Side wall wanted for a satellite mechanism's dust cover, eight a year. During launch the air leaves through it. Seen from outside, x runs right from the open end and z up from the lower edge.

- Vent housing: 110 × 72 mm, glued on at x 380, z 60, with ports of 42 mm at x 398 and 20 mm at x 348.
- Frames inside: M4 screws at x 8.5 and 788, z 26 and 77. The cover's feet set its height, which may differ by 1 mm from the frames.
- Edge angles: they begin to bend at z 111, at x 822.5, and along a 25 degree slope that falls from x 788.
- 2 mm rivets: x 20 and 767 at z 24, 60, 96; z 7.5 at x 29, 163, 321, 479, 637, 754; z 106.7 at x 19.9, 156.9, 314.9, 472.9, 630.9, 767.9; x 818.2 at z 8, 35, 62, 87; and (792.8, 104.1), (805.5, 98.1).

Load: its own mass and that of the complete vent housing, about 0.16 kg, at 20 g.

The wall is a flat sheet of 5052-H32, 1 mm thick, cut by laser in one go. Angles and straps are riveted on and give it stiffness, so it needs no folds of its own.

Its outline is 822.5 × 111 mm and ends where the edge angles begin to bend, so they lie flat on it. The upper corner falls at 25 degrees, down to about 95 mm at the end.

The four screw holes are upright slots, 4.5 wide and 7.5 long. They give 1.75 mm up and down, more than the 1 mm by which cover and frames may differ. The feet can then sit fully down before the screws are tightened.

Two round ports match those of the vent housing, 42 and 20 mm, and open about 1,700 mm² before any filter. The housing is glued round them and backs the sheet there. The 24 rivet holes are 2.1 mm.

CAD program (FreeCAD, mm):

```python
"""Vent panel, drawn flat with its outer face up (+z). The brief's z is y here, and x = 0 lies 788.5 from the open end."""

import FreeCAD as App
import Part
from FreeCAD import Vector
from math import radians, tan

SIDES = (-1, 1)
CLEAR = {2.5: 2.9, 3: 3.4, 4: 4.5, 5: 5.5, 6: 6.6}
LUG_PITCH = 158
SEATED = 1  # the cover's lower edge stands so far above the frames' undersides
SPAN_LUGS = [255 + i * LUG_PITCH for i in range(5)]
FRAME_H = 113
SIDE_HOLE_ZS = (27, 78)
INNER_X = 170.5
INNER_HOLE_X = 9
FAR_X = 967
CREASE = -8
BEVEL = 25
JOINT_LUGS = [INNER_X + s * INNER_HOLE_X for s in SIDES]  # one for each cover, where they meet
SKIN = 1
EDGE_R = 3
COVER_H = FRAME_H
COVER_CREASE_X, COVER_RUN = 959.5, 36
OUT_Z = COVER_H + SKIN
OUT_END = COVER_RUN + SKIN
OUT_CREASE = SKIN * tan(radians(BEVEL / 2))
SEAM = 0.2  # filled with silicone from inside
TOP_SETBACK = EDGE_R * tan(radians(BEVEL / 2)) + SEAM
RIVET_HOLE = 2.1
RIVET_IN = 7.3
SLOT_L = 7.5


def in_long(x):
    """A place along the base, as the long cover measures it."""
    return x - COVER_CREASE_X


LONG_OPEN = in_long(INNER_X + 0.5)
LONG_STRAPS = (in_long(191), in_long(938))
LONG_FOOT_RIVETS = [in_long(x) for x in (200, *[x + LUG_PITCH / 2 for x in SPAN_LUGS[:-1]], 925)]
FOOT_RIVET_Z = 7.5
STRAP_RIVET_ZS = (24, 60, 96)
CORNER_RIVET_ZS = (8, 35, 62, 87)
BEVEL_RIVETS = (7, 21)
LONG_ANGLE_RIVETS = [s * x for s in SIDES for x in (LUG_PITCH / 2, 3 * LUG_PITCH / 2, 374)]  # from the middle of a top angle
COVER_HOLE_ZS = [z - SEATED for z in SIDE_HOLE_ZS]
VENT_X = in_long(551)
VENT_Z = 60
VENT_PORTS = ((18, 42), (-32, 20))  # place, diameter
COVER_BEVEL = App.Placement(Vector(OUT_CREASE, 0, OUT_Z), App.Rotation(Vector(0, 1, 0), BEVEL))


def on_bevel(x, y, z):
    return COVER_BEVEL.multVec(Vector(TOP_SETBACK + x, y, z))


def top_angle_span(open_end):
    return open_end, OUT_CREASE - TOP_SETBACK


def along_angle(open_end, rivets):
    return [sum(top_angle_span(open_end)) / 2 + x for x in rivets]


def side_rivets(straps, foot_rivets, top_rivets):
    """Rivets through a side panel, as (x, z)."""
    bevel = [on_bevel(x, 0, -RIVET_IN) for x in BEVEL_RIVETS]
    return ([(x, z) for x in straps for z in STRAP_RIVET_ZS] + [(x, FOOT_RIVET_Z) for x in foot_rivets] + [(x, OUT_Z - RIVET_IN) for x in top_rivets]
            + [(OUT_END - RIVET_IN, z) for z in CORNER_RIVET_ZS] + [(p.x, p.z) for p in bevel])


def upright_slot(x, z):
    r = CLEAR[4] / 2
    h = SLOT_L / 2 - r
    wire = Part.Wire([
        Part.LineSegment(Vector(x + r, z - h, 0), Vector(x + r, z + h, 0)).toShape(),
        Part.Arc(Vector(x + r, z + h, 0), Vector(x, z + h + r, 0), Vector(x - r, z + h, 0)).toShape(),
        Part.LineSegment(Vector(x - r, z + h, 0), Vector(x - r, z - h, 0)).toShape(),
        Part.Arc(Vector(x - r, z - h, 0), Vector(x, z - h - r, 0), Vector(x + r, z - h, 0)).toShape(),
    ])
    return Part.Face(wire).extrude(Vector(0, 0, SKIN))


LONG_TOP_XS = along_angle(LONG_OPEN, LONG_ANGLE_RIVETS)
LONG_SIDE_RIVETS = side_rivets(LONG_STRAPS, LONG_FOOT_RIVETS, LONG_TOP_XS)
LONG_SCREW_XS = (in_long(JOINT_LUGS[1]), in_long(FAR_X + CREASE))
open_end = LONG_OPEN
screw_xs = LONG_SCREW_XS
rivets = LONG_SIDE_RIVETS
ports = VENT_PORTS

top, end = OUT_Z - EDGE_R, OUT_END - EDGE_R
crease = OUT_CREASE - TOP_SETBACK + SEAM
outline = [(open_end, 0), (end, 0), (end, top - (end - crease) * tan(radians(BEVEL))), (crease, top), (open_end, top), (open_end, 0)]
panel = Part.Face(Part.makePolygon([Vector(x, z, 0) for x, z in outline])).extrude(Vector(0, 0, SKIN))

holes = [upright_slot(x, z) for x in screw_xs for z in COVER_HOLE_ZS]
holes += [Part.makeCylinder(RIVET_HOLE / 2, SKIN, Vector(x, z, 0)) for x, z in rivets]
holes += [Part.makeCylinder(d / 2, SKIN, Vector(VENT_X + x, VENT_Z, 0)) for x, d in ports]

result = panel.cut(holes)
Part.show(result)
```
